A gearmotor hangs below the top of a welding positioner's head, on a plate held by four of these parts. They set the distance between the two and also place the drive sideways, because the gear centres depend on it. The maker needs 800 a year.

- Datum: the underside of the head's top, measured downward.
- The top is 3 mm steel with an 11 mm bored seat for each part. Above it lies a 3 mm cover plate with 9 mm holes.
- The motor's plate is 8 mm laminate. Its upper face is at 19 mm, and it has 9 mm holes countersunk from below for M8.
- The top can be reached from above and the plate from below. The drive is built as a unit first.
- Load: up to 450 N sideways at the plate, reversing.
- The pinion's teeth pass 8.2 mm from this part's axis.
- Sideways play in the seat: about 0.1 mm.

The drive is assembled on its plate before it enters the head, so each end needs its own screw. A post tapped M8 right through takes one from below and one from above, with no loose nuts.

The body is 13 mm across. That leaves 1.7 mm to the pinion and a shoulder round the 11 mm seat. Treated as a cantilever, 450 N × 19 mm = 8.6 Nm on a section modulus of 185 mm³ gives 46 MPa, so free-cutting steel is ample.

The shoulder is 19 mm from the lower face and sets the height. Above it a 10.9 mm spigot enters the bored seat with 0.1 mm of play and places the drive. The spigot is 2.5 mm long in a 3 mm sheet, so the upper screw clamps the sheet between cover plate and shoulder instead of bottoming on the post.

It is turned, drilled and tapped from bar, faced to length and zinc plated.

The model, in CadQuery:

```python
"""Motor post. Tapped M8 through; its spigot places the drive in the head.
z = 0 is the lower face, on the motor's plate, and z points up; the underside of the head's top is at z = 19."""

import cadquery as cq

EDGE = 0.5
POST_D, POST_L, POST_SEAT_D, POST_SPIGOT_L, SPIGOT_PLAY = 13, 19, 11, 2.5, 0.1

POST_SPIGOT_R = (POST_SEAT_D - SPIGOT_PLAY) / 2

post = (
    cq.Workplane("XY")
    .circle(POST_D / 2)
    .extrude(POST_L)
    .faces(">Z")
    .workplane()
    .circle(POST_SPIGOT_R)
    .extrude(POST_SPIGOT_L)
    .faces(">Z")
    .edges()
    .chamfer(EDGE)
    .faces(">Z")
    .workplane()
    .hole(8)
)

result = post
```
